At a robot's right shoulder this piece ties the shaft of the arm-lifting vane unit to the yoke that carries it, and passes up to 15.4 N·m without play. From the shoulder's centre (x outward, y back, z down), the 12 mm shaft lies along y and reaches from the unit's face at y = -26 to -38, with a 4 mm key, 7.5 mm high from the axis, that points 40° from straight up towards the yoke; the yoke's mounting face is at y = -27, 8 mm wide from x = -40 to -32, with M4 threads at x = -36, z = ±6 and pressed 3 mm dowels at z = ±13.5. A cover passes in front at about y = -46, and five are needed a year.

Torque with no play needs a key and a clamp together. The piece is an 11 mm plate of 6061, milled flat, with a reamed 12 mm bore and a keyway. If the key took all 15.4 N·m, its flank would press with about 2,340 N / 19 mm² = 120 MPa, which 6061-T6 bears. A 3.2 mm slit runs from the bore to the outer end, and an M5 screw across it closes the bore on the shaft, so the key never rattles.

At the yoke the plate is 54 mm high. The two dowels stand 27 mm apart and take 15.4 / 0.027 = 570 N each, so the two M4 screws only clamp. The dowels' holes are reamed to 3.02 mm, which lets the cheek slide on last.

Starting at y = -27, it clears the vane unit by 1 mm. With the screw heads it ends at y = -42, behind the cover. A slanted slot passes through the web.

The part in FreeCAD (millimetres):

```python
"""Right lift cheek."""

import math
import FreeCAD as App
import Part
from FreeCAD import Vector

POST_X, SHOULDER_X = 38, 168
X, Y, Z = Vector(1, 0, 0), Vector(0, 1, 0), Vector(0, 0, 1)
DOWEL_D, DOWEL_FIT = 3, 0.02  # a dowel's hole in metal is reamed this much under in one piece, and over in the other
GAP = 1  # between links that turn on each other
CLEAR = {2: 2.4, 2.5: 2.9, 3: 3.4, 4: 4.5, 5: 5.5, 6: 6.6, 8: 9, 10: 11}
LEAD_IN = 0.3


def outline(points, y, radius=0):
    """A face across Y through corners (x, z) or (x, z, radius)."""
    corners, edges, ends = [Vector(p[0], y, p[1]) for p in points], [], []
    for k, corner in enumerate(corners):
        r = points[k][2] if len(points[k]) > 2 else radius
        back = (corners[k - 1] - corner).normalize()
        on = (corners[(k + 1) % len(corners)] - corner).normalize()
        half = back.getAngle(on) / 2
        run = r / math.tan(half)
        middle = corner + (back + on).normalize() * (r / math.sin(half) - r)
        ends.append((corner + back * run, middle, corner + on * run))
    for k, (start, middle, end) in enumerate(ends):
        following = ends[(k + 1) % len(ends)][0]
        if (end - start).Length > 1e-6:
            edges.append(Part.Arc(start, middle, end).toShape())
        if (following - end).Length > 1e-6:
            edges.append(Part.LineSegment(end, following).toShape())
    return Part.Face(Part.Wire(edges))


def prism(points, start, end, radius=0):
    """An outline drawn along Y."""
    return outline(points, start, radius).extrude(Y * (end - start))


SHAFT_D = 12
LIFT_LENGTH = 52
VANE_PILOT = 2
KEY_W = 4
KEY_TOP = 7.5
SWING_STACK = 8  # a crossed roller ring
LIP = 1.5

WALL_X = 77.5
WALL_T = LIP + SWING_STACK + VANE_PILOT
WEB_X = WALL_X + WALL_T + GAP + POST_X - SHOULDER_X
WEB_T = 8
LIFT_Y = LIFT_LENGTH / 2
YOKE_BOLTS = [(WEB_X + WEB_T / 2, z) for z in (-6, 6)]
YOKE_DOWELS = [(WEB_X + WEB_T / 2, z) for z in (-13.5, 13.5)]
LIFT_CHEEK_T = 11
LIFT_SKEW = 40
PINCH_X, PINCH_Z, PINCH_SLIT = 10.5, 14, 3.2  # the cheek's clamp on the lift unit's shaft


def pinch_hole(side, d):
    """A hole from one side of the clamp to its slit."""
    point = Vector(PINCH_X, -LIFT_Y - GAP - LIFT_CHEEK_T / 2, side * PINCH_Z)
    return Part.makeCylinder(d / 2, PINCH_Z, point, Z * -side)


side = -1

back, front, nose = -LIFT_Y - GAP, -LIFT_Y - GAP - LIFT_CHEEK_T, PINCH_X + 7.5
half = [(WEB_X, 27, 4), (-7, 24, 12), (1, PINCH_Z, 6.5), (nose, PINCH_Z, 3)]
cheek = prism([*half, *[(x, -z, r) for x, z, r in reversed(half)]], front, back)

# Bore with a lead-in
r = SHAFT_D / 2
bore = Part.makeCylinder(r, LIFT_CHEEK_T, Vector(0, front, 0), Y)
lead = Part.makeCone(r, r + LEAD_IN, LEAD_IN, Vector(0, back - LEAD_IN, 0), Y)

key_end = -(KEY_TOP + 1.6)
keyway = prism(
    [(KEY_W / 2, 0), (KEY_W / 2, key_end, 1.6), (-KEY_W / 2, key_end, 1.6), (-KEY_W / 2, 0)],
    front,
    back,
)
keyway.rotate(Vector(0, 0, 0), Y, 90 + side * (90 - LIFT_SKEW))
slit = Part.makeBox(nose, LIFT_CHEEK_T, PINCH_SLIT, Vector(0, front, -PINCH_SLIT / 2))

# Round-ended slot
wide, long = 6.5, 16
slot = prism(
    [(long / 2, -wide / 2), (long / 2, wide / 2), (-long / 2, wide / 2), (-long / 2, -wide / 2)],
    front,
    back,
    wide / 2,
)
slot.rotate(Vector(0, 0, 0), Y, side * 20)
slot.translate(Vector(-22, 0, -side * 6))

cuts = [bore, lead, keyway, slit, slot, pinch_hole(side, CLEAR[5]), pinch_hole(-side, 5)]
cuts += [Part.makeCylinder(CLEAR[4] / 2, LIFT_CHEEK_T, Vector(x, front, z), Y) for x, z in YOKE_BOLTS]
cuts += [Part.makeCylinder((DOWEL_D + DOWEL_FIT) / 2, LIFT_CHEEK_T, Vector(x, front, z), Y) for x, z in YOKE_DOWELS]
for tool in cuts:
    cheek = cheek.cut(tool)

result = cheek.removeSplitter()
Part.show(result)
```
